Design the wall between a robot's drawer bay and its electronics. Datum: robot centre on the floor, x forward, z up.

- Drawer slides lie against x 110.5. The drawers reach x 106.5 at the front cover's screws, 107.5 at the top plate's.
- Deck top z 143; screws at x 123: M4 at y ±50, 4.2 mm thread-forming at y ±140.
- Top plate underside z 336.5; its tabs bolt on, M4, at y ±150, z 315.
- Sensor mast on top: M4 at x 100.5, y ±22.
- Drawer slides, M3: y −125, 115 at z 154.5; y 125, −115 at z 173.5.
- Bin seat, M4: y 22, z 198, 310.
- Front cover, 3.5 mm screws: y ±165, z 236, 300.
- Boards, M3, 5 mm inside their corners: 230 × 84 at (y 0, z 200), also at mid-length; 130 × 76 at (−76, 288); 104 × 76 at (84, 288).
- Plugged leads pass near y 0, above z 250.

Lifting the robot pulls 157 N through it. Each slide brings 34 N, 150 mm beyond its outer screw. Indoors, 2,000 yearly.

The slide loads act almost in the plane of the wall, so thin sheet is enough if its edges are stiff. I use 1.5 mm galvanised steel, laser cut, with two bends. At 2,000 a year that needs no dedicated tool.

The foot turns forward, away from the drawers. The top flange turns back above them and holds the mast's head. When the robot is lifted, the foot bends by 157 N × 11 mm. Counting only 30 mm of width at each of its four screws, that is 38 MPa.

The web is 344 mm wide to reach the cover's screws, and narrows to 304 mm at both bends. Clinch nuts take the M4 screws of mast and top plate, and 8 mm clinched standoffs hold the boards clear of the steel. A slot 18 × 76 mm with rounded ends passes the leads with their plugs on.

The part in FreeCAD (millimetres):

```python
"""Front bulkhead."""

import math

import FreeCAD as App
import Part
from FreeCAD import Vector

LENGTH = 445
HEIGHT = 385
LID_Z = 322
DECK_Z = 141
SHEET = 1.5
HEAVY = 2
DECK_TOP = DECK_Z + HEAVY
FRONT_X = 110.5
BULKHEAD_Z = 336.5
CLINCH_HOLE = 5.4
STANDOFF_HOLE = 4.2
RUNNER_Z = (154.5, 173.5)
RUNNER_END = 152
FRONT_SLOT = (-9, 9, 252, 328, 8)
CONTROL_BOARD, POWER_BOARD, COMPUTER = (0, 200, 230, 84), (-76, 288, 130, 76), (84, 288, 104, 76)  # y, z, width, height


def grid(us, vs):
    return [(u, v) for u in us for v in vs]


def both(value):
    return -value, value


def across(axis, at, u, v):
    return {"x": Vector(at, u, v), "y": Vector(u, at, v), "z": Vector(u, v, at)}[axis]


def outline(axis, at, *corners):
    """A face through corners (u, v) or (u, v, radius)."""
    points = [across(axis, at, *c[:2]) for c in corners]
    bends = []
    for i, (point, corner) in enumerate(zip(points, corners)):
        radius = corner[2] if len(corner) > 2 else 0
        if not radius:
            bends.append([point])
            continue
        a = (points[i - 1] - point).normalize()
        b = (points[(i + 1) % len(points)] - point).normalize()
        half = a.getAngle(b) / 2
        reach = radius / math.tan(half)
        middle = point + (a + b).normalize() * (radius / math.sin(half) - radius)
        bends.append([point + a * reach, middle, point + b * reach])
    edges = []
    for bend, following in zip(bends, bends[1:] + bends[:1]):
        if len(bend) == 3:
            edges.append(Part.Arc(*bend).toShape())
        edges.append(Part.LineSegment(bend[-1], following[0]).toShape())
    return Part.Face(Part.Wire(edges))


def rect(axis, at, u0, u1, v0, v1, r=0):
    return outline(axis, at, (u0, v0, r), (u1, v0, r), (u1, v1, r), (u0, v1, r))


def holes(points, d, axis, start, end):
    return [Part.makeCylinder(d / 2, end - start, across(axis, start, u, v), across(axis, 1, 0, 0)) for u, v in points]


FRONT_SHELL_SCREWS = grid(both(165), (236, 300))
FRONT_POSTS = grid([123], both(140))
FOOT_SCREWS = grid([123], both(50))
MAST_HEAD = grid([FRONT_X - 10], both(22))
SEAT_SCREWS = grid([22], (198, 310))
FRONT_TOP_SCREWS = grid(both(150), [LID_Z - 7])  # for the top plate's tabs
RUNNER_HOLES = grid((27, 267), [0])
RUNNER_SCREWS = [(s * (RUNNER_END - along), z) for s, z in zip((-1, 1), RUNNER_Z) for along, _ in RUNNER_HOLES]


def board_holes(board):
    """About the board's middle."""
    y, z, w, h = board
    return grid(both(w / 2 - 5) + (0,) * (w > 150), both(h / 2 - 5))


STANDOFFS = [(board[0] + u, board[1] + v) for board in (CONTROL_BOARD, POWER_BOARD, COMPUTER) for u, v in board_holes(board)]


def bulkhead_outline(half, flange):
    """Full width between the two bends only."""
    low, high = DECK_TOP + 2 * HEAVY + 2, BULKHEAD_Z - 2 * HEAVY - 2
    side = [(flange, DECK_Z), (flange, low), (half, low + half - flange, 3), (half, high - half + flange, 3), (flange, high), (flange, HEIGHT)]
    return outline("x", -LENGTH, *side, *[(-u, *rest) for u, *rest in side[::-1]])


def make_front_bulkhead():
    back = FRONT_X + SHEET
    section = outline(
        "y", -LENGTH / 2,
        (FRONT_X - 19, BULKHEAD_Z - SHEET),
        (FRONT_X, BULKHEAD_Z - SHEET, SHEET),
        (FRONT_X, DECK_TOP, 2 * SHEET),
        (FRONT_X + 20, DECK_TOP),
        (FRONT_X + 20, DECK_TOP + SHEET),
        (back, DECK_TOP + SHEET, SHEET),
        (back, BULKHEAD_Z, 2 * SHEET),
        (FRONT_X - 19, BULKHEAD_Z),
    )
    bulkhead = section.extrude(Vector(0, LENGTH, 0))
    bulkhead = bulkhead.common(bulkhead_outline(172, 152).extrude(Vector(2 * LENGTH, 0, 0)))

    cuts = []
    for points, d in ((FRONT_SHELL_SCREWS, 4), (STANDOFFS, STANDOFF_HOLE), (SEAT_SCREWS, 4.5), (RUNNER_SCREWS, 3.4), (FRONT_TOP_SCREWS, CLINCH_HOLE)):
        cuts += holes(points, d, "x", FRONT_X, back)
    cuts += holes(FRONT_POSTS + FOOT_SCREWS, 4.8, "z", DECK_TOP, DECK_TOP + SHEET)
    cuts.append(rect("x", FRONT_X, *FRONT_SLOT).extrude(Vector(SHEET, 0, 0)))
    cuts += holes(MAST_HEAD, CLINCH_HOLE, "z", BULKHEAD_Z - SHEET, BULKHEAD_Z)
    return bulkhead.cut(cuts)


result = make_front_bulkhead()
Part.show(result)
```
